- The skin of an artificial foot: it fills the shoe, cushions the metal sole leaf and looks like a foot when the shoe is off.
- Datum: ground below the ankle centre; x forward, z up, mm.
- Shoe: size 45, right. Inside it is about 302 long and 94 across the ball, and a 0.8 sock has to fit in as well. The shoe's bed, with the sock on it, is at z = 29.5 under the heel and 19.5 under the ball, and rises 6° ahead of x = 132.
- Sole leaf: x = -108 to 170, 44 wide at the heel, 64 at the ball, 3.5 thick at its edges. The top of the keel along its middle is at z = 37 at x = -98, and at 29.4 at x = 156. It must not slide or lift out, yet the shell must come off for service.
- Spring blades, up to 38 wide, leave upward. They pass between x = 5 and 32 at z = 60, and between x = -31 and -13 at z = 100, and need free room to flex.
- Load: 1,334 N between leaf and shoe. Sweat, rain, daily flexing.
- 4,000 a year.

A soft part that stretches over a rigid leaf suggests TPU, injection moulded with a 2.5 mm wall. The shell is moulded over a last and peeled off it, and it goes on and off the foot in the same way.

The outside follows the shoe: about 300 long and 92 wide, with the bed's 10 mm heel rise and 6° toe spring. It ends at z = 86, which leaves a wide mouth round the spring blades.

Inside, lips close over the leaf behind x = -98 and ahead of x = 156, so it cannot lift at either end. Six cross ribs, 2.4 thick and 4 high, run from the leaf's edges to the shell's sides. They keep it from shifting sideways without filling the shell with solid plastic.

Two more ribs at each end, 2.4 thick and about 4 high, run lengthwise from the leaf's end to the shell's wall and rise into the lip. Without them 5.5 mm would be free behind the leaf's heel and about 8 ahead of its toe, so it could slide and draw its heel partly out from under the lip, which covers only 10 mm of it. To free the heel for service, the shell is stretched by those 10 mm, which is 3.6% of the leaf's length and little for TPU.

Four clefts part the toes, and the inner wall follows them so that the thickness stays even. Five nails are sunk by 0.3 mm.

The part in CadQuery (millimetres):

```python
"""Foot shell."""

import math
import cadquery as cq

MEDIAL = (0, 1, 0)
LEAD = 0.5  # the toe clefts start this far clear of the skin


def polar(radius, degrees, centre=(0, 0)):
    return centre[0] + radius * math.cos(math.radians(degrees)), centre[1] + radius * math.sin(math.radians(degrees))


FOOT_ROWS = ((12, -107, 172, 41, 0.15, 2.9), (32, -116, 184, 44.5, 0.15, 2.9), (43, -115, 180, 44, 0.15, 2.9), (52, -113, 154, 42.5, 0.12, 2.8), (62, -111, 108, 41, 0.1, 2.7),
             (75, -108, 84, 38.5, 0.06, 2.6), (95, -99, 57, 34, 0.03, 2.5), (115, -86, 25, 30, 0, 2.4), (132, -74, 2, 27, 0, 2.6), (150, -66, -8, 25, 0, 3))
HEEL_X, BALL_OF_FOOT_X, TOE_BREAK_X, HEEL_BED, BALL_BED, TOE_SPRING, BED_R = -45, 75, 132, 29.5, 19.5, 6, 100  # 10 mm heel rise
SHELL_WALL = 2.5
SHELL_TOP = 86
HEEL_LOCK_X, TOE_POCKET_X = -98, 156  # lips of the shell close over both ends of the sole blade
BED_RIBS, BED_RIB_T, BED_RIB_H = range(-80, 141, 44), 2.4, 4  # they run from the blade's edges to the shell's sides
END_RIBS = (-10, 10)  # y: they run from the blade's ends to the shell's wall, and keep it from sliding
TOE_CLEFTS, TOE_ROOT_Z, TOE_TIP_Z, CLEFT_R = (16, -4, -20, -34), 55, 23, 2.5  # degrees round from the front
TOENAILS, NAIL_Z, NAIL_DEPTH = ((27, 11), (6, 9), (-12, 8), (-27, 7), (-41, 6)), 43, 0.3  # degrees, and width
SOLE_BLADE_T = 6.5
SOLE_BLADE_TOP = BALL_BED + SHELL_WALL + SOLE_BLADE_T
WEDGE_BACK = -24
SOLE_BLADE_BACK, SOLE_BLADE_FRONT, SOLE_BLADE_W, SOLE_HEEL_W = -108, 170, 64, 44
SOLE_BLADE_EDGE = ((SOLE_BLADE_BACK, SOLE_HEEL_W / 2, 20), (30, SOLE_HEEL_W / 2, BED_R), (85, SOLE_BLADE_W / 2, BED_R), (SOLE_BLADE_FRONT, SOLE_BLADE_W / 2, 26))
SOLE_BLADE_RIDGE = ((-120, 35), (WEDGE_BACK, 44), (22, 40.5, BED_R), (82, SOLE_BLADE_TOP, BED_R), (130, SOLE_BLADE_TOP, BED_R), (190, 30.5))
BUTTRESS_T, BUTTRESS_TOP, BUTTRESS_LEAN, BUTTRESS_ROOT = 5.5, 56, 1, 4  # stands on the sole blade between the two lips, so it leaves no mark on the shell


def row_at(rows, z):
    """The section at height z, on smooth curves through the rows that never overshoot them."""
    k = min(max(sum(row[0] <= z for row in rows) - 1, 0), len(rows) - 2)
    step = rows[k + 1][0] - rows[k][0]
    t, sizes = (z - rows[k][0]) / step, []
    for i in range(1, 6):
        before, here, after = ((rows[j + 1][i] - rows[j][i]) / (rows[j + 1][0] - rows[j][0]) for j in (max(k - 1, 0), k, min(k + 1, len(rows) - 2)))
        start, end = (2 * here * other / (here + other) if here * other > 0 else 0 for other in (before, after))
        sizes.append(rows[k][i] + step * t * (start + t * (3 * here - 2 * start - end + t * (start + end - 2 * here))))
    return sizes


def on_skin(rows, z, turn, inset=0):
    """The point of a skin at height z, turn degrees round from the front, or of the surface that lies inset below it."""
    if inset:
        above = z
        for _ in range(3):
            normal = skin_normal(rows, above, turn)
            above = z + inset * normal.z
        point = on_skin(rows, above, turn) - normal * inset
        return cq.Vector(point.x, point.y, z)
    back, front, half, egg, full = row_at(rows, z)
    along, sideways = polar(1, turn)
    reach = (abs(along) ** full + abs(sideways) ** full) ** (-1 / full)
    return cq.Vector((back + front + reach * along * (front - back)) / 2, half * reach * sideways * (1 + egg * reach * along), z)


def skin_normal(rows, z, turn):
    return (on_skin(rows, z, turn + 1) - on_skin(rows, z, turn - 1)).cross(on_skin(rows, z + 3, turn) - on_skin(rows, z - 3, turn)).normalized()


def loop(points):
    """A smooth closed line through points."""
    return cq.Wire.assembleEdges([cq.Edge.makeSpline(points, periodic=True, parameters=list(range(len(points) + 1)))])


def skin_ring(rows, z, inset=0, points=32):
    return loop([on_skin(rows, z, 180 + 360 * k / points, inset) for k in range(points)])


def outline(corners):
    """A polygon whose corners are rounded by their third number."""
    sketch = cq.Sketch().face(cq.Wire.makePolygon([cq.Vector(*corner[:2]) for corner in corners], close=True))
    for x, y, radius in (corner for corner in corners if len(corner) == 3):
        sketch = sketch.vertices(cq.selectors.NearestToPointSelector((x, y, 0))).fillet(radius).reset()
    return sketch


def both_sides(edge):
    """The corners of an outline that is symmetric about x, from those of one edge."""
    return [*((x, -y, *radius) for x, y, *radius in edge), *edge[::-1]]


def across(sketch, width=300, y=0, lift=0):
    """An outline drawn right through the leg, or over a width about y, and raised by lift."""
    return cq.Workplane("XZ", origin=(0, y + width / 2, lift)).placeSketch(sketch).extrude(width)


def round_bar(line, radius, steps, never=MEDIAL):
    """A round bar along a line that never runs the given way."""
    rings = []
    for k in range(steps + 1):
        at, along = line.positionAt(k / steps), line.tangentAt(k / steps)
        rings.append(cq.Workplane(cq.Plane(at, along.cross(cq.Vector(*never)), along)).circle(radius).val())
    return cq.Solid.makeLoft(rings)


def block(xs, ys, zs):
    """A box between two values on each axis."""
    return cq.Workplane().box(xs[1] - xs[0], ys[1] - ys[0], zs[1] - zs[0], centered=False).translate((xs[0], ys[0], zs[0]))


def footbed(lift):
    """Corners of the line that the foot stands on, raised square to itself by lift."""
    slope = math.atan2(HEEL_BED - BALL_BED, BALL_OF_FOOT_X - HEEL_X)
    shift, toe_shift = lift * math.tan(slope / 2), lift * math.tan(math.radians(TOE_SPRING / 2))
    toe_break = (TOE_BREAK_X - toe_shift, BALL_BED + lift)
    return [(-150, HEEL_BED + lift), (HEEL_X + shift, HEEL_BED + lift, BED_R + lift), (BALL_OF_FOOT_X + shift, BALL_BED + lift, BED_R - lift),
            (*toe_break, BED_R - lift), polar(90, TOE_SPRING, toe_break)]


def under_footbed(lift):
    return across(outline((*footbed(lift), (230, -20), (-150, -20))))


def foot_form(inset, levels=32):
    low, high = FOOT_ROWS[0][0], FOOT_ROWS[-1][0]
    return cq.Workplane(obj=cq.Solid.makeLoft([skin_ring(FOOT_ROWS, low + (high - low) * k / levels, inset) for k in range(levels + 1)]))


def foot_body(inset):
    """The foot's form, inset all round and from below."""
    return foot_form(inset).cut(under_footbed(inset))


def toe_clefts(grow):
    """The grooves between the toes, which run out on the instep."""
    clefts = []
    for turn in TOE_CLEFTS:
        line = cq.Edge.makeSpline([on_skin(FOOT_ROWS, TOE_ROOT_Z + (TOE_TIP_Z - TOE_ROOT_Z) * k / 5, turn, -(CLEFT_R + LEAD) * 0.3**k) for k in range(6)])
        clefts.append(round_bar(line, CLEFT_R + grow, 9))
    return cq.Workplane().newObject(clefts)


def shell_outside():
    nails = cq.Workplane()
    for turn, width in TOENAILS:
        normal = skin_normal(FOOT_ROWS, NAIL_Z, turn)
        plane = cq.Plane(on_skin(FOOT_ROWS, NAIL_Z, turn) - normal * 5, normal=normal)
        nail = cq.Sketch().rect(width, width).vertices().fillet(0.4 * width)
        nails = nails.union(cq.Workplane(plane).placeSketch(nail).extrude(10))
    nails = nails.cut(foot_form(NAIL_DEPTH))
    return foot_body(0).cut(toe_clefts(0)).cut(nails)


def shell_room():
    """The room inside the shell, less its heel lock, toe pocket and the ribs that bed the sole blade."""
    ribs = (
        cq.Workplane()
        .pushPoints([(x, 0) for x in BED_RIBS])
        .box(BED_RIB_T, 120, 60, centered=(True, True, False))
        .intersect(under_footbed(SHELL_WALL + BED_RIB_H))
    )
    for y in END_RIBS:  # they rise into the lips, so that no sliver is left between
        ribs = ribs.union(across(under_sole_ridge(), BED_RIB_T, y, BED_RIB_T / 2))
    ribs = ribs.cut(cq.Workplane().placeSketch(sole_blade_plan()).extrude(60))
    lips = (
        across(under_sole_ridge(), 120, lift=BED_RIB_T)
        .cut(block((HEEL_LOCK_X, TOE_POCKET_X), (-80, 80), (0, 80)))
        .cut(across(under_sole_ridge()))
    )
    return foot_body(SHELL_WALL).cut(ribs).cut(lips).cut(toe_clefts(SHELL_WALL))


def sole_blade_plan():
    return outline(both_sides(SOLE_BLADE_EDGE))


def under_sole_ridge():
    """The buttress stands on the ridge's crest."""
    heel, (_, crest), *ahead = SOLE_BLADE_RIDGE
    back = WEDGE_BACK + BUTTRESS_LEAN - BUTTRESS_T
    buttress = ((back, crest, BUTTRESS_ROOT), (back + BUTTRESS_LEAN, BUTTRESS_TOP, 1.5), (WEDGE_BACK, BUTTRESS_TOP, 1.5), (WEDGE_BACK + BUTTRESS_LEAN, crest, BUTTRESS_ROOT))
    return outline((heel, *buttress, *ahead, (ahead[-1][0], 0), (heel[0], 0)))


result = shell_outside().cut(block((-150, 200), (-80, 80), (SHELL_TOP, 200))).cut(shell_room())
```
